Every third row of breakers in our 208 V panel is fed from a bar that lies deep in the middle, between the bars of the two other phases. I need the insulation round that row's connector. Bare phases must have 31.8 mm between them over surfaces, and 19.1 mm through air or a barrier.

Depths are from the breakers' seat, widths from the middle. The outer bars, 25 x 6 mm, stand at ±50 with front faces 8.5 deep. The middle bar's face is 31.5 deep. The connector is a C of 14 mm wide copper. Its front limb is 5.5 to 8.5 deep, its rear limb lies on the middle bar from -9 to +20, and its back joins them at +17 to +20. It goes in from the front, after the barrier.

Rows are 25.4 mm apart, and the next ones carry other phases on similar connectors. Breaker tabs, 12.4 mm wide, are screwed on within 13 mm of the middle, with free space in front. Dry, warm; 84,000 a year.

The connector has to pass through the insulation, and that hole is the weak place: from its edge to the nearest outer bar is only 17 mm over the surface, against 31.8.

So a skirt 8 mm high stands round the hole on the rear side. The path now climbs and descends it: 17 + 2 x 8 = 33 mm. The skirt ends 6.9 mm short of the middle bar.

The hole is 29.8 x 14.4 mm, so the connector's 29 mm rear limb goes straight through. With 0.2 mm above and below, the connector also fixes the barrier's height. The barrier is 25.1 mm long on a 25.4 pitch, so errors don't build up from row to row.

Neighbouring connectors are 11.4 mm apart, too little for air alone. Walls 2.4 mm thick part them, with fins 8 mm in front of the seat between the tabs. Wall ends before the outer bars and tongues behind them hold the piece without screws.

It is injection moulded in glass-filled, flame-retardant PBT, with draft on walls and skirt.

The part in FreeCAD (millimetres):

```python
"""Centre barrier. The connector passes through a window. The skirt behind the floor keeps it 31.8 over the surface from the outer bars (UL 67)."""

import math

import FreeCAD as App
import Part
from FreeCAD import Vector

SIDES = (-1, 1)
PITCH = 25.4
BAR_W = 25
BAR_T = 6
BAR_X = 50
BAR_Y = 8.5
FINGER_W = 14
FINGER_T = 3
FINGER_BACK = 18.5
BARRIER_X, BARRIER_FLOOR, BARRIER_L, TONGUE = BAR_X - BAR_W / 2 - 0.1, BAR_Y + BAR_T + 0.1, PITCH - 0.3, 8
SKIRT_H, SKIRT_T, SKIRT_GAP = 8, 2, 2  # round the centre barrier's window
DRAFT, COVE = 0.6, 0.6  # mouldings: degrees, and the radius of inside corners


def drafted(x0, x1, z0, z1, amount):
    """A block from the floor toward -y whose walls lean in by the draft angle."""
    x0, x1 = sorted((x0, x1))
    z0, z1 = sorted((z0, z1))
    lean = amount * math.tan(math.radians(DRAFT))
    return Part.makeWedge(x0 + lean, BARRIER_FLOOR - amount, z0 + lean, z0, x0,
                          x1 - lean, BARRIER_FLOOR, z1 - lean, z1, x1)


def bar_rooms():
    """What the outer bars take from a barrier's walls."""
    return [drafted(s * (BARRIER_X - 0.1), s * 69, u * (PITCH / 2 - 3.5), u * (PITCH / 2 + 3), BAR_T + 0.2)
            for s in SIDES for u in SIDES]


def inside_corner(edge):
    """The sharp hollow edges of the channel between its wall ends."""
    c = edge.CenterOfMass
    x = abs(c.x)
    if abs(c.y - BARRIER_FLOOR) < 0.01:  # along the floor
        return abs(c.z) < BARRIER_L / 2 - 2.3 and (x < 36 or (x < 36.9 and c.x * c.z < 0))
    if abs(c.y - BARRIER_FLOOR / 2) < 0.01:  # where the walls meet
        return 33 < x < 36
    return abs(c.y) < 0.01 and x < 10  # beside the fins


def barrier():
    """One row's channel. Its wall ends lie before the outer bars and its floor tongues behind them.

    It is shorter than the pitch and its own connector locates it, so that errors of length do not add up.
    """
    floor, z = BARRIER_FLOOR, BARRIER_L / 2
    channel = Part.makeBox(2 * BARRIER_X, 2, BARRIER_L, Vector(-BARRIER_X, floor, -z))
    parts = [Part.makeBox(2 * (BARRIER_X + TONGUE), 2, 16, Vector(-BARRIER_X - TONGUE, floor, -8))]
    for s in SIDES:
        parts.append(drafted(-66, 66, s * z, s * (z - 2.4), floor))
        parts.append(drafted(-9.5, 9.5, s * z, s * (z - 2.4), floor + 8))  # fin between line screws
        parts.append(drafted(s * 33.5, s * 35.5, 1 - z, z - 1, floor))  # wall between strap and bar
    channel = channel.multiFuse(parts).removeSplitter()
    channel = channel.cut(bar_rooms()).removeSplitter()
    return channel.makeFillet(COVE, [e for e in channel.Edges if inside_corner(e)])


def connector_window(y, margin):
    """Outline at a margin round the connector's window, with the margin as its corner radius."""
    x0, x1 = -9.5, FINGER_BACK + FINGER_T / 2 + 0.3
    z = FINGER_W / 2 + 0.2
    m, k = margin, margin * math.sqrt(0.5)

    def line(xa, za, xb, zb):
        return Part.LineSegment(Vector(xa, y, za), Vector(xb, y, zb)).toShape()

    def arc(xa, za, xb, zb, xc, zc):
        return Part.Arc(Vector(xa, y, za), Vector(xb, y, zb), Vector(xc, y, zc)).toShape()

    return Part.Wire([
        line(x0, -z - m, x1, -z - m),
        arc(x1, -z - m, x1 + k, -z - k, x1 + m, -z),
        line(x1 + m, -z, x1 + m, z),
        arc(x1 + m, z, x1 + k, z + k, x1, z + m),
        line(x1, z + m, x0, z + m),
        arc(x0, z + m, x0 - k, z + k, x0 - m, z),
        line(x0 - m, z, x0 - m, -z),
        arc(x0 - m, -z, x0 - k, -z - k, x0, -z - m),
    ])


back = BARRIER_FLOOR + 2
lean = SKIRT_H * math.tan(math.radians(DRAFT))
outer = Part.makeLoft([connector_window(back, SKIRT_GAP + SKIRT_T),
                       connector_window(back + SKIRT_H, SKIRT_GAP + SKIRT_T - lean)], True, True)
inner = Part.makeLoft([connector_window(back, SKIRT_GAP),
                       connector_window(back + SKIRT_H, SKIRT_GAP + lean)], True, True)
channel = barrier().fuse(outer.cut(inner)).removeSplitter()

roots = [e for e in channel.Edges
         if abs(e.CenterOfMass.y - back) < 0.01 and abs(e.CenterOfMass.z) < 11.5 and abs(e.CenterOfMass.x) < 25]
channel = channel.makeFillet(COVE, roots)

window_l = FINGER_BACK + FINGER_T / 2 + 0.3 + 9.5
window_w = FINGER_W + 0.4
channel = channel.cut(Part.makeBox(window_l, 3, window_w, Vector(-9.5, BAR_Y + BAR_T, -window_w / 2)))

result = channel
Part.show(result)
```
